An actuator's guide tube must be sealed against splashing water at both ends, from -26 to 65 °C. One shape should serve both; 60,000 a year.

Positions are from the tube's axis.
- Tube end: 36 mm outside and 32.4 mm bore, joined to a channel 12.5 mm wide that reaches 33 mm to the front. The channel's walls are 1.4 mm.
- The gap between tube end and neighbour is 1.2 mm when tightened.
- At one end two 2.2 mm tapping screws pass through, at radius 15.7 mm, 30° and 210° round from the right-hand side (the front is at 270°). Water must not creep along them.
- A 32 mm nut moves through the bore; at the screws' end a 32.15 mm spigot fills it. Near the screw positions they are cut back to radius 13.05 and 13.5 mm.
- A circuit strip passes through the channel.

Both joints are flat, so a flat gasket with the tube's own outline is enough. It is 1.5 mm thick, and the 1.2 mm gap squeezes it by 20 %. Soft silicone keeps its spring at -26 °C and needs little force from two small screws.

The web follows the tube's walls, 1.8 mm wide round the bore and 1.4 mm along the channel, and leaves bore and channel open. At each screw it widens into a 4 mm eye with a 1.9 mm hole, which grips the 2.2 mm screw. The eyes reach in to radius 13.7 mm, so they clear the nut's grooves by 0.65 mm and the spigot's recesses by 0.2 mm. At the end without screws they do no harm, and one mould serves both ends. A closed mould forms the narrow webs and eyes directly.

The model, in CadQuery:

```python
"""Tube gasket. Seals each end of the guide tube, and the cap's screws."""

import math
import cadquery as cq

TUBE_D = 36
TUBE_BORE = 32.4
GASKET_T = 1.5
GASKET_EYE = (1.9, 4)
CHANNEL_W, CHANNEL_FRONT, CHANNEL_WALL, CHANNEL_CORNER = 12.5, 33, 1.4, 0.8
CHANNEL_IN = CHANNEL_W - 2 * CHANNEL_WALL
PORT_R = 15.7
CAP_SCREW_ANGLES = (30, 210)


def polar(radius, degrees):
    return radius * math.cos(math.radians(degrees)), radius * math.sin(math.radians(degrees))


def tube_outline(height):
    """The guide tube's outside, as a solid of the given height."""
    channel = (
        cq.Workplane("XY")
        .center(0, -CHANNEL_FRONT / 2)
        .rect(CHANNEL_W, CHANNEL_FRONT)
        .extrude(height)
        .edges("|Z")
        .fillet(CHANNEL_CORNER)
    )
    return cq.Workplane("XY").circle(TUBE_D / 2).extrude(height).union(channel)


bore = cq.Workplane("XY").circle(TUBE_BORE / 2).extrude(GASKET_T)
channel_bore = (
    cq.Workplane("XY")
    .center(0, -(CHANNEL_FRONT - CHANNEL_WALL) / 2)
    .rect(CHANNEL_IN, CHANNEL_FRONT - CHANNEL_WALL)
    .extrude(GASKET_T)
)

screws = cq.Workplane("XY").pushPoints([polar(PORT_R, a) for a in CAP_SCREW_ANGLES])
eyes = screws.circle(GASKET_EYE[1] / 2).extrude(GASKET_T)
eye_holes = screws.circle(GASKET_EYE[0] / 2).extrude(GASKET_T)

gasket = tube_outline(GASKET_T).cut(bore).cut(channel_bore).union(eyes).cut(eye_holes)

result = gasket
```
